Along each side of a griddle, a sheet-metal housing 693 mm long carries the hot steam chamber on its inward top flange, which is 35 mm wide. The joint between them has to keep grease out. Three M5 bolts come down from the chamber 21 mm in from the housing's outer face, one at mid-length and one 240 mm to each side; their flat heads, 12 mm across and 2 mm thick, lie in the joint and set its gap. The chamber's side is flush with the housing's outer face and turns under in a bend of 11.5 mm outer radius. The chamber's underside reaches 204 °C. With two housings per griddle, 2,400 seals are needed yearly.

The bolt heads fix the gap at 2 mm, so the seal only has to fill it. Silicone sponge 3 mm thick is squeezed by a third there and stands 230 °C. Under the chamber's bend the gap widens, and the sponge loses touch 6.8 mm from the outer face. The inner 23.5 mm of the strip is fully squeezed, and beside a bolt hole that leaves 7.75 mm on the inner side and 3.25 mm on the outer, which still closes the joint.

The strip runs the housing's full 693 mm. It is 33.5 mm wide: it ends level with the flange's inner edge and stays 1.5 mm inside the outer face. Three 12.5 mm holes let the bolt heads through with 0.25 mm all round, so that steel rests on steel and the sponge isn't crushed further. The narrowest web beside a hole is 7.75 mm, ample for a steel-rule die. The holes are symmetrical about mid-length, so one cut piece serves the left and the right housing.

The part in CadQuery (millimetres):

```python
"""Side gasket. x = 0 is the housing's outer face and y = 0 its mid-length; z = 0 is the griddle's datum, 164 mm below the top of the flange."""

import cadquery as cq

T = 1.5
GASKET = 3
SEAL = 2
PAN_Z = 166
BOX_D = 121
HOUSE_END = 814
HOUSE_Z = PAN_Z - SEAL
HOUSE_L = HOUSE_END - BOX_D
HOUSE_TOP = 35
HOUSE_STUDS = (21, (-240, 0, 240))
BOLT_HOLE = 12.5

result = (
    cq.Workplane("XY", origin=(-(HOUSE_TOP + T) / 2, 0, HOUSE_Z))
    .rect(HOUSE_TOP - T, HOUSE_L)
    .extrude(GASKET)
    .edges("|Z")
    .fillet(1)
    .cut(
        cq.Workplane("XY", origin=(0, 0, HOUSE_Z))
        .pushPoints([(-HOUSE_STUDS[0], v) for v in HOUSE_STUDS[1]])
        .circle(BOLT_HOLE / 2)
        .extrude(GASKET)
    )
)
```
